On our optical comparator a hand-turned feed rod moves the work table sideways. The rod's 8 mm journal runs in two 688 ball bearings (8 x 16 x 5 mm). They slide into one 16 mm H7 bore, 27 mm long, and lie flush with its ends.

Please design the piece between them. It keeps the outer rings apart and passes the rod's thrust, in both directions, to an M4 flat-point set screw that enters the bore radially at mid-length. Thrust is 20 N in use; allow 100 N for a table wound against its stop.

The inner rings, 10.6 mm across, turn with the rod and must not be touched. The piece is pushed in by hand, and must still come out after the screw has been tightened on it. The surroundings are indoor air with a little oil. We build 200 machines a year, with one piece in each.

Two bearings of 5 mm in a 27 mm bore leave 17 mm, and that is the spacer's length. It is turned from brass C360 bar, which cuts cleanly and does not rust.

The outside is 15.92 mm, so it slides in the 16 mm bore. A groove round the middle, 4.1 mm wide and 14 mm across its floor, takes the tip of the M4 screw and so holds the thrust both ways. It is 0.96 mm deep, so any burr that the screw raises stays below the outside, and the spacer can still be drawn out.

Each end is recessed 1 mm deep and 14 mm across. Only a narrow rim touches the outer ring, and the inner ring turns free. The rim has 45 mm², so 100 N gives 2.2 MPa.

The 10.2 mm bore clears the journal by 1.1 mm all round and leaves 1.9 mm of wall under the screw. Both halves are alike, so it fits either way round.

CAD program (CadQuery, mm):

```python
"""Bearing spacer. Lies between the outer rings of the rod's bearings; a set screw in its groove takes the thrust"""

import cadquery as cq

RUN = 0.04
FEED_D = 10
ROD_BLOCK_L = 27
ROD_BEARING_D, ROD_BEARING_W = 16, 5  # bearing 688
SPACER_GROOVE = (14, 4.1)
SPACER_RELIEF_D = 14
ROD_WAY_D = FEED_D + 0.2


r, half, (root_d, width) = ROD_BEARING_D / 2 - RUN, ROD_BLOCK_L / 2 - ROD_BEARING_W, SPACER_GROOVE
spacer = (
    cq.Workplane("XZ")
    .polyline([(ROD_WAY_D / 2, 0), (root_d / 2, 0), (root_d / 2, width / 2), (r, width / 2), (r, half),
               (SPACER_RELIEF_D / 2, half), (SPACER_RELIEF_D / 2, half - 1), (ROD_WAY_D / 2, half - 1)])
    .close()
    .revolve(360, (0, 0), (0, 1))
    .mirror("XY", union=True)
)

result = spacer
```
